- Joins motor and propeller of a submerged pool cleaner pump. Datum: underside of the lower bearing, z up.
- Lower bearing: 8 mm bore, z 0 to 7.
- Armature: bore 9.97, z 10 to 94, pressed on from below; needs a stop at 94.
- Upper bearing: 10 mm bore, z 99.5 to 105.5. It is already in its housing when the shaft enters from below.
- Rotary lip seal for an 8 mm shaft, z 107.5 to 114.5, pushed on last from above.
- Propeller: z 139.5 to 155.5, held by an M3 screw with a 9 mm washer on top. Its bore narrows upward from 6.32 to 6.03, and the bore's one flat from 2.66 to 2.51 from the axis.
- 0.3 N m at 3,000 rpm, 0.39 at the current limit; about 9 N of thrust downward.
- Chlorinated or salt water above the seal, dry below.
- 20,000 a year.

Because the top end stands in salt water, the shaft is 316, turned from 12 mm bright bar. The bar's own surface stays as the collar between z 94 and 99.5. The armature stops against its lower face and the upper bearing against its upper one.

From the collar the shaft steps down both ways, so each bearing is pressed over its own seat only. The armature has a longer way: the shaft is 10 mm from z 7 up, so it would have to be pressed on with 0.03 mm of interference for all the 87 mm to its stop. As drawn, that fails. In steel, 0.03 mm on 10 mm gives nearly 300 MPa of pressure, and at a friction of 0.12 the 84 mm bore then resists with about 90 kN, or over 1,100 MPa in the shaft. Even a third of that would crush the collar's 1 mm ledge, which has to back it. So the seat from z 7 to 94 must be ground to 9.95 and the armature slid on with retaining compound, which 0.39 N m loads with only 0.03 MPa. The program still has 10 mm. The 8 mm seal land passes through the 10 mm bearing without touching it, and a long lead-in at its top opens the seal's lip gently. 316 is soft under a lip with grit, so the land is ground and should be hard-chromed, which the program doesn't list. The bearing seats are ground too.

The propeller sits on a 6 mm end with one milled flat and an M3 thread. This is the weakest section. The largest circle left there is 5.5 mm, and with the thread in it 0.39 N m gives about 13 MPa, so strength doesn't govern. The end stops 0.3 mm below the propeller's top, so the screw clamps the propeller and not the shaft.

CAD program (build123d, mm):

```python
"""Pump shaft. Lower bearing seat (k5), armature seat, collar, upper bearing seat (k5), the seal's thinner land with its lead-in, and the propeller's flat."""

import math
from build123d import *

PROPELLER_H = 16
CAP_Z = 211
ARMATURE_AT = 2.5
ARMATURE_L = 84
CAN_H = 98
BEARING_W = 7
SHAFT_D = 8
CAP_BEARING_W = 6
ROTOR_SEAT_D, ROTOR_COLLAR_D, PROPELLER_SEAT_D, PROPELLER_FLAT = 10, 12, 6, 2.5
LOWER_BEARING_Z, PROPELLER_Z = 105.5, 245
PUMP_SHAFT_STEPS = [(d, z - LOWER_BEARING_Z) for d, z in (  # diameter, and the height at which it ends
    (SHAFT_D, LOWER_BEARING_Z + BEARING_W), (ROTOR_SEAT_D, CAP_Z - CAN_H + ARMATURE_AT + ARMATURE_L), (ROTOR_COLLAR_D, CAP_Z - CAP_BEARING_W), (ROTOR_SEAT_D, CAP_Z),
    (SHAFT_D, PROPELLER_Z), (PROPELLER_SEAT_D, PROPELLER_Z + PROPELLER_H - 0.3))]
SHAFT_CHAMFER, SEAL_LEAD_IN, SHAFT_TAP = 0.4, 1.5, (3, 9, 12)  # thread, its depth, the drill's depth


def slope(degrees):
    return math.tan(math.radians(degrees))


def profile(*points):
    """A half section through the z axis, from (radius, z) points; a third size rounds that corner."""
    section = Face(Wire.make_polygon([(r, 0, z) for r, z, *_ in points]))
    for r, z, corner in (p for p in points if len(p) == 3):
        section = section.fillet_2d(corner, [section.vertices().sort_by_distance((r, 0, z))[0]])
    return section


(d0, z0), (d1, z1), (d2, z2), (d3, z3), (d4, z4), (d5, z5) = PUMP_SHAFT_STEPS
c, (m, tapped, drilled) = SHAFT_CHAMFER, SHAFT_TAP
core = (m - 0.5) / 2
with BuildPart() as shaft:
    revolve(profile((0, 0), (d0 / 2 - c, 0), (d0 / 2, c), (d0 / 2, z0), (d1 / 2 - c, z0), (d1 / 2, z0 + c), (d1 / 2, z1), (d2 / 2, z1), (d2 / 2, z2), (d3 / 2, z2),
                    (d3 / 2, z3 - c), (d3 / 2 - c, z3), (d4 / 2, z3), (d4 / 2, z4 - SEAL_LEAD_IN), (d4 / 2 - c, z4), (d5 / 2, z4), (d5 / 2, z5 - c), (d5 / 2 - c, z5),
                    (m / 2, z5), (m / 2, z5 - tapped), (core, z5 - tapped), (core, z5 - drilled), (0, z5 - drilled - core * slope(31))), Axis.Z)
    with Locations((0, PROPELLER_FLAT, z4)):
        Box(d1, d1, z5 - z4, align=(Align.CENTER, Align.MIN, Align.MIN), mode=Mode.SUBTRACT)

result = shaft.part
```
